Inside a telescopic column, the ends of two chains need a fixed anchor high above the base plate. This rod carries it. Datum: the rod's axis on the base plate, z up.

- An M8 screw comes up through the base plate and reaches 15 mm in.
- A steel fork, cut to suit the rod, is fixed round it from z 406 to 457. Two 4.5 mm chain pins pass through both along x, at z 412.5 and 450.6.
- The chain pulls down with up to 5.5 kN, 19.4 mm to the −x side of the axis. A slide on the fork at z 427 takes the side force.
- An 8 mm pin across y at z 372.5 stops a rising plate.
- That plate passes the rod with an 18 × 18 mm hole, its corners rounded to 2.5 mm.

One per column, 150 a year.

The rod is squeezed and bent at once, because the chain pulls beside it: 5.5 kN × 19.4 mm = 107 N m. I use 16 mm bright square bar in S355, which leaves 1 mm at each face in the plate's 18 mm hole and gives the fork flat faces to be welded to.

The weakest place is the stop pin's hole. There 93 N m of bending and the direct load add up to about 200 MPa, against a yield of 355. Buckling is remote: a bar this thick, held at both ends, takes about 60 kN.

Along x, though, the rod would rub in that hole at full pull. The 107 N m bow it toward +x near the middle of its height, by 0.6 mm if the foot stays square and 1.1 mm if it rocks, and the hole's rounded corners leave the bar's sharp edges only 0.5 mm that way. So I ask the plate's designer to widen the hole to 20 mm along x, with the same corners, which leaves them 1.5 mm. Across y it stays at 18 mm, and the rod needs no change.

The bar is sawn to 458 mm, just past the fork. The foot has 20 mm of M8 thread. All cross holes are reamed after welding, so that heat can't shift the chain pins out of line; the stop pin's hole is 0.02 mm under size for a press fit. Zinc plating follows.

CAD program (FreeCAD, mm):

```python
"""Push rod."""

import FreeCAD as App
import Part
from FreeCAD import Vector

UP = Vector(0, 0, 1)
FRONT = Vector(-1, 0, 0)
FAR = Vector(0, 1, 0)
SIDES = (-1, 1)
PITCH = {3: 0.5, 4: 0.7, 5: 0.8, 6: 1, 8: 1.25, 10: 1.5, 12: 1.75, 16: 2}
TAP_DRILL = {3: 2.5, 4: 3.3, 5: 4.2, 6: 5, 8: 6.8, 10: 8.5, 12: 10.2, 16: 14}
BRIDGE_TOP = 785
STROKE, OVERRUN, RISE = 711, 7, 313  # between the end switches; from each to its hard stop; how far each stage stands out
TRAVEL = STROKE + 2 * OVERRUN
BASE_T = 10
MIDDLE_T = 6
Z_LOWER = BRIDGE_TOP + BASE_T
Z_MIDDLE = Z_LOWER + MIDDLE_T + RISE
CHAIN_PITCH = 12.7
CHAIN_PIN = 4.5
CHAIN_LOW, ANCHOR_LINK, ANCHOR_SPAN = 30, 6, 3  # lower wheel above the middle plate; the link on which each fork is centred, and how many it stands for
ANCHOR_PINS = [s * ANCHOR_SPAN * CHAIN_PITCH / 2 for s in SIDES]
ROD = 16
ROD_END = 26
Z_CHAIN = Z_MIDDLE + CHAIN_LOW
Z_LOW_ANCHOR = Z_CHAIN + (ANCHOR_LINK + 0.5) * CHAIN_PITCH
PUSH_ROD_L = round(Z_LOW_ANCHOR - Z_LOWER + ROD_END)
STOP_PIN_D = 8
Z_STOP_PIN = Z_MIDDLE - RISE + (TRAVEL + STOP_PIN_D) / 2


def hole(place, along, d, depth, **more):
    return dict(at=Vector(*place), along=along, d=d, depth=depth, **more)


def tapped(place, along, size, depth):
    return hole(place, along, TAP_DRILL[size], depth + 3 * PITCH[size], tap=size, tap_depth=depth)


def drill(piece, holes):
    """Cuts plain, reamed and tapped holes in the piece."""
    for h in holes:
        piece = piece.cut(Part.makeCylinder(h.get("ream", h["d"]) / 2, h["depth"], h["at"], h["along"]))
        if "tap" in h:
            piece = piece.cut(Part.makeCylinder(h["tap"] / 2, h["tap_depth"], h["at"], h["along"]))
    return piece


def anchor_holes(z, x=ROD / 2, depth=ROD):
    return [hole((x, 0, z + dz), FRONT, 4.2, depth, ream=CHAIN_PIN + 0.02) for dz in ANCHOR_PINS]


PUSH_ROD_HOLES = [tapped((0, 0, 0), UP, 8, 20), hole((0, -ROD / 2, Z_STOP_PIN - Z_LOWER), FAR, STOP_PIN_D - 0.2, ROD, ream=STOP_PIN_D - 0.02), *anchor_holes(Z_LOW_ANCHOR - Z_LOWER)]

rod = Part.makeBox(ROD, ROD, PUSH_ROD_L, Vector(-ROD / 2, -ROD / 2, 0))
rod = drill(rod, PUSH_ROD_HOLES)

result = rod
Part.show(result)
```
